On the motor shaft of each big joint, a brake star is pinched by springs so that it can slip in an emergency. This hub carries the stack. Take the rear bearing's back face as z = 0.

The shaft is 25 mm. The hub is clamped between the bearing's inner ring, 28.8 mm across, and a nut whose face is at z = 6.5; it must not touch the outer ring. Round the hub come a shim (30 mm bore, 0.3 thick), disc springs (30.5 bore, 1.75 high, 250 N, bearing on the shim at their bore), a pressure ring at z = 3.7 to 4.5, a friction washer (30 bore) and the star (30.2 bore) up to 6.5. The pressure ring has two opposite tabs, 2.7 mm wide, that reach in to 12.65 mm from the axis. They bring up to 1.4 N m. It runs dry at 3,100 rpm; 3,000 a year.

Working down the stack fixes the spring seat: 3.7 − 1.75 − 0.3 = 1.65 mm. There the hub has a shoulder 2 mm wide, right under the bore edge where the springs press. Above it a 29.9 mm sleeve centres shim, washer and star, and ends at 6.5 so that the nut clamps the hub and not the star.

The foot is 27.8 mm across for the first 0.5 mm, so it stands on the bearing's inner ring alone.

One 3 mm cutter pass across the sleeve makes both slots for the tabs. They start at z = 3.2, half a millimetre below the pressure ring, so the ring can follow the springs. Each tab presses with about 1,400 / (2 × 13.8) = 51 N, which C45 takes easily. The hub is turned, slotted and blackened.

CAD program (build123d, mm):

```python
"""Large star hub."""

from build123d import *

SEAL_WIDTH = 4
CLIP_PLAY = 0.1
CLIP_LAND = 1.2
WAVE_WASHER, SPIGOT = 1, 2
STAR_LIFT = 5
STAR = 1.5
NUT = 4
LINING, PRESSURE_RING, SHIM, CLUTCH_KEY = 0.5, 0.8, 0.3, 3
READER = (10, 18, 3)
READER_GAP = 0.5
LOWER_SPACER, ENCODER_PLATE, UPPER_SPACER, BOARD = 14, 2, 10, 1.6
TAIL_FLANGE = (0.75, 0.8)


class Module:
    """The sizes of one joint module."""


def module(**sizes):
    """A module from its sizes, with the stations along its axis that follow from them."""
    s = Module()
    vars(s).update(sizes)
    s.branch_end = s.seat + s.recess
    s.nose = s.front - 2
    s.spline_back = s.flange + s.spline
    s.outer_front = s.spline_back + 1
    s.brim_front = s.outer_front + s.bearing_width
    s.brim_back = s.brim_front + s.brim
    s.shoulder = s.brim_back + s.front_plate
    s.cam_back = s.spline_back + 1
    s.front_bearing_at = s.shoulder - 1.5 - s.front_bearing[2]
    s.front_bearing_back = s.front_bearing_at + s.front_bearing[2]
    s.clip_groove = s.clip[0] + CLIP_PLAY
    s.seal_at = s.front_bearing_at - s.clip_groove - CLIP_LAND - SEAL_WIDTH
    s.tube_seat = s.flange - s.nose_seal[2] - 0.5
    s.stator_at = s.shoulder + 1.5
    s.stator_back = s.stator_at + s.stator_length
    s.rotor_at = s.stator_at + (s.stator_length - s.rotor_length) / 2
    s.sleeve_end = s.stator_back + 0.5 + SPIGOT
    s.rear_bearing_at = s.sleeve_end + WAVE_WASHER
    s.back = s.rear_bearing_at + s.rear_bearing[2]
    s.tail_r = s.rear_bearing[0] / 2
    s.star_at = s.back + STAR_LIFT
    s.pressure_at = s.star_at - LINING - PRESSURE_RING
    s.clutch_at = s.pressure_at - s.clutch[4]
    s.shaft_end = s.star_at + STAR + NUT
    s.plate_at = s.back + LOWER_SPACER
    s.plate_top = s.plate_at + ENCODER_PLATE
    s.plate_r = s.pin_r + 4.5
    s.tail_top = s.plate_top + TAIL_FLANGE[1]
    s.hub_at = s.plate_top + READER[2] + READER_GAP
    s.board_at = s.plate_top + UPPER_SPACER
    s.tube_end = s.board_at + BOARD + 1
    return s


LARGE = module(
    name="Large", centre=78, seat=62.5, recess=4, barrel_r=60.5, branch_r=58, blend=4, front=14, nose_r=57.5, barb=0.6, arch=32, rim=127,
    cap_top=162, cap_round=7, cap_wall=2.5, ring_at=10.5, standoff_r=50, standoff=50, cap_screw=12, board_r=54, spacer_r=45,
    lip_r=56, lip=5.5, neck_r=42, coupling=(12, 49.5, 5, 14), keyhole=9.8,  # screws: count, radius, thread, length
    lock=("ISO4026", 3, 6), lock_height=1.7,
    rib=2.6, rib_rings=(16, 36), boss=8.5, window=(22, 33), pocket_round=2,
    flange=12, spline=10, spline_r=42.5, flex_r=31.2, race_r=45, bearing_width=20, brim=3, gear_r=55,  # size 25 hat-type gear
    output_screws=(16, 38.5, 4, 25), gear_screws=(12, 51, 4, 35), cam_screws=(6, 16.2, 3, 12), rear_screws=(4, 50.5, 3, 16), cam_web=6,
    front_plate=5, hub_r=28, front_bearing=(35, 47, 7), rear_bearing=(25, 37, 7), tail_bearing=(17, 23, 4), abutment=18.7, clip=(1.5, 2.3, 0.6),  # clip: thick, wide, sunk
    seal=(40, 50), nose_seal=(25, 32, 4), spline_ring=(67, 1), brim_ring=(93, 1),
    pin=(5, 10, 12), spring=(0.4, 7, 6.5), spring_sink=0.5, spoke=4,  # pin: shank, head, length; spring: wire, outside, free length
    stator_r=42.5, stator_length=39, rotor_r=26.5, rotor_bore=15, rotor_length=28, shaft_bore=10, lead_r=38,
    clutch=(30.5, 46.5, 0.6, 2, 1.75), clutch_free=2.1, lining=(30, 46), shim=(30, 42),  # springs: bore, outside, thickness, count, fitted height
    web=4.5, wall_r=55.5, sleeve_r=46.8, spigot_r=40.5, rear_plate_r=55.5, pin_r=34, magnet_r=(19, 23), motor_socket_r=43.5, motor_socket_x=0,
    tube_r=8.5, tube_bore=7, tube_flange_r=22.5, tube_screw_r=19, bus_y=6.5, bus_in=19, bus_out=32, bridge=(25, 2.6),  # bridge: span, off the axis
    bus_power=(32, 6.5, 0), phases="UVW",  # x of the outer socket, y of both, and how the inner one and the motor's are turned
    power_pins={"+48V": 2, "GND": 1},  # pin 1 of an XT30 is its minus
    ratio=121, rated=125, peak=207, speed=150,
)
UP = (Align.CENTER, Align.CENTER, Align.MIN)


def half_section(points):
    """Section of a round piece from (r, z) corners; a third number chamfers the corner, or rounds it if negative."""
    with BuildSketch(Plane.XZ) as sketch:
        Polygon(*[p[:2] for p in points], align=None)
        for r, z, size in (p for p in points if len(p) == 3):
            corner = sketch.vertices().sort_by_distance((r, z, 0))[0]
            if size > 0:
                chamfer(corner, size)
            else:
                fillet(corner, -size)
    return sketch.sketch


def star_hub_section(s):
    """Carries shim, disc springs, pressure ring, lower lining and star. The shim is picked at the torque test, and sets the springs' force."""
    bore, foot, sleeve, seat = s.tail_r + 0.05, s.tail_r + 1.4, s.lining[0] / 2 - 0.05, s.clutch_at - SHIM - s.back
    return half_section([(bore, 0, 0.2), (foot, 0), (foot, 0.5), (sleeve + 2, 0.5, 0.2), (sleeve + 2, seat), (sleeve, seat), (sleeve, STAR_LIFT + STAR, 0.2), (bore, STAR_LIFT + STAR)])


KEY_SLOT_FLOOR = STAR_LIFT - LINING - PRESSURE_RING - 0.5
s = LARGE

with BuildPart() as part:
    revolve(star_hub_section(s), Axis.Z)
    with Locations((0, 0, KEY_SLOT_FLOOR)):
        Box(CLUTCH_KEY, s.lining[1], STAR_LIFT, align=UP, mode=Mode.SUBTRACT)

result = part.part
```
